- Guides the sliding pin of a door's stay on an outdoor generator set, and holds the door open at 100°.
- Datum: the hinge axis, along the door; depth from the door's outer face. The skin is 2 thick.
- The pin, 10.05 mm, runs at depth 62: 544.5 from the hinge with the door shut, 106.4 at 100°. There the stay lies at 27° to the door and, when wind tries to shut it, pushes the pin away from the hinge and towards the skin with 0.29 kN.
- Friction pads 24 across grip the track above and below, and drag with 160 N.
- An upright lock rod, 16 mm, passes 388 from the hinge at depth 20.
- Room along the door: from the hinge strip at 37 to the other leaf's edge strip at 580.
- The catch must work by itself and release by hand.
- 400 a year, two a set.

The wind itself can set the catch. At the open end of the slot a notch branches off, 16 long and at 40°, towards the skin and away from the hinge. A gust that would shut the door pushes the pin that way, into the notch; a hand on the stay pulls it out. At the notch's end the pin holds the door at 92°: 8° short of the 100° asked. To hold it at 100°, the slot's open end, and the track with it, must reach 18 mm nearer the hinge, and the notch must branch off there at 35°. The door then opens to 109° before a gust sets the catch.

The slot is 10.4 wide. It ends where the pin stops the door at 100°, and at the other end runs 4 mm past the shut position, so that the seal and not the slot stops the door.

The track is an angle of 4 mm S235, 488 long. One leg, 26 high, is welded to the skin; the other reaches 76 inward and carries the slot. Its edge is 16 beyond the slot's middle, so the 24 mm pads bear fully. At the stop the pin presses with 290 / (10 x 4) = 7 MPa.

A gap 24 wide lets the lock rod through with at least 4 mm round it. Below it 14 mm of the welded leg runs on. Laser, one bend and powder coat make it.

The part in FreeCAD (millimetres):

```python
"""Stay track. x = 0 is the hinge axis, and the door lies toward -x; y = 0 is the slot's middle, 62 inward of the door's outer face, and y points inward; z = 0 is the track's upper face. Wind on the open leaf drives the stay's pin into the notch; the stay is pulled out of it by hand."""

import math
import FreeCAD as App
import Part
from FreeCAD import Vector

SKIN = 2
BEND_RADIUS = {0.8: 1, 1.5: 1.5, 2: 2, 3: 3, 4: 5, 5: 6, 6: 8, 8: 10, 10: 12}  # inside, by thickness
PRESS = 0.05
OPENING = (698, 2102)
GAP = 4
HINGE_X = (OPENING[0] + GAP / 2, OPENING[1] - GAP / 2)
HINGE_OUT = 9
SWING = 100
STAY_AT = 240
STAY_L = 310
STAY_DEPTH = 62
PIVOT_DEPTH = 120
TRACK_T = 4
TRACK_LAND = 16
STAY_NOTCH = (16, 40)
STAY_D = 10
STAY_HOLE = 10.4
ROD_X = 1712
ROD_DEPTH = 20
ROD_D = 16
CAM_R = 12


def about(size, middle=0):
    return middle - size / 2, middle + size / 2


def polar(radius, angle):
    return radius * math.cos(math.radians(angle)), radius * math.sin(math.radians(angle))


def bend_zone(t):
    return BEND_RADIUS[t] + t


def block(xs, ys, zs):
    size = [abs(b - a) for a, b in (xs, ys, zs)]
    return Part.makeBox(*size, Vector(min(xs), min(ys), min(zs)))


def stay_travel(at, length, pivot_depth=PIVOT_DEPTH, slot_depth=STAY_DEPTH):
    """How far from the hinge a stay's slot ends, so that it stops the door at SWING, and how far its pin lies with the door shut."""
    pivot, slot, (cos, sin) = pivot_depth + HINGE_OUT, slot_depth + HINGE_OUT, polar(1, SWING)
    end = at * cos - pivot * sin + math.sqrt(length**2 - (at * sin + pivot * cos - slot) ** 2) + (STAY_HOLE - STAY_D - PRESS) / 2
    return end, at + math.sqrt(length**2 - (pivot - slot) ** 2)


def stay_slot(span, start, end):
    start, end = Vector(*start, span[0]), Vector(*end, span[0])
    ahead = (end - start).normalize() * (STAY_HOLE / 2)
    aside = Vector(-ahead.y, ahead.x, 0)
    edges = [
        Part.LineSegment(start - aside, end - aside).toShape(),
        Part.Arc(end - aside, end + ahead, end + aside).toShape(),
        Part.LineSegment(end + aside, start + aside).toShape(),
        Part.Arc(start + aside, start - ahead, start - aside).toShape(),
    ]
    return Part.Face(Part.Wire(edges)).extrude(Vector(0, 0, span[1] - span[0]))


at = STAY_AT
length = STAY_L
side = -1

end, shut = stay_travel(at, length)
span, skin, (along, out) = (-TRACK_T, 0), SKIN - STAY_DEPTH, polar(*STAY_NOTCH)

# Bent sheet, drawn square to X
xs = (side * (shut + TRACK_LAND + 2), side * (end - 2 * TRACK_LAND))
zone = bend_zone(TRACK_T)
outer_y, outer_z = polar(zone, 135)
inner_y, inner_z = polar(BEND_RADIUS[TRACK_T], 135)
points = [
    Vector(xs[0], y, z)
    for y, z in [
        (skin, -26),
        (skin, -zone),
        (skin + zone + outer_y, -zone + outer_z),
        (skin + zone, 0),
        (TRACK_LAND, 0),
        (TRACK_LAND, -TRACK_T),
        (skin + zone, -TRACK_T),
        (skin + zone + inner_y, -zone + inner_z),
        (skin + TRACK_T, -zone),
        (skin + TRACK_T, -26),
    ]
]
profile = Part.Wire([
    Part.LineSegment(points[0], points[1]).toShape(),
    Part.Arc(points[1], points[2], points[3]).toShape(),
    Part.LineSegment(points[3], points[4]).toShape(),
    Part.LineSegment(points[4], points[5]).toShape(),
    Part.LineSegment(points[5], points[6]).toShape(),
    Part.Arc(points[6], points[7], points[8]).toShape(),
    Part.LineSegment(points[8], points[9]).toShape(),
    Part.LineSegment(points[9], points[0]).toShape(),
])
track = Part.Face(profile).extrude(Vector(xs[1] - xs[0], 0, 0))

track = track.cut(stay_slot(span, (side * end, 0), (side * (shut + 4), 0)))
track = track.cut(stay_slot(span, (side * end, 0), (side * (end + along), -out)))
# the lock's rod passes
track = track.cut(block(about(ROD_D + 8, ROD_X - HINGE_X[1]), (skin, ROD_DEPTH + CAM_R - STAY_DEPTH), (-zone - 3, 0)))

result = track.removeSplitter()
Part.show(result)
```
